- Two of these hold a bearing carrier at a fixed distance under a steel plate; the bearing steadies the free end of a steering pinion.
- From the plate's underside down to the carrier's upper face: 64 mm. The bearing's middle lies 71 mm below the plate.
- The posts stand 62 mm to either side of the pinion's axis. The pinion is 63 across.
- On each post's axis the plate has an M12 thread and the carrier a 13.5 hole.
- Worst load: 3,700 N sideways at the bearing, shared by both posts, in either direction.
- Splash water from the floor reaches them.
- 300 a year.

Each post sees 1,850 N at 71 mm, which is 131 N m. An M12 screw through the middle can clamp plate, post and carrier into one piece, so the post is a plain sleeve that works in compression.

It is 26 across with a 13 bore. The section has 398 mm² and a modulus of 1,620 mm³, so bending makes 81 MPa at the plate. A screw tightened to about 40 kN presses the sleeve with 100 MPa, so the joint does not open. At 22 across the same load would make about 143 MPa of bending against 162 of preload, and the two together, about 305, would pass the 235 that this steel bears.

The sleeve is drilled and parted from bright S235 bar, whose drawn surface needs no turning. Only the 64 mm length matters, and it must be equal on both posts so the carrier hangs square. One end is faced and the other parted in the same chucking, then the sleeve is tumbled and zinc-plated.

The model, in CadQuery:

```python
"""Carrier post."""

import cadquery as cq

DRIVE_PLATE_Z = 427
STOP_SLEEVE = (26, 13, 40)
STEER_PLATE_T = 20
STEER_PLATE_Z = DRIVE_PLATE_Z - STEER_PLATE_T
CARRIER_Z = (323, 343)


def ring(outer, inner, height):
    return cq.Workplane("XY").circle(outer / 2).circle(inner / 2).extrude(height)


result = ring(*STOP_SLEEVE[:2], STEER_PLATE_Z - CARRIER_Z[1])
```
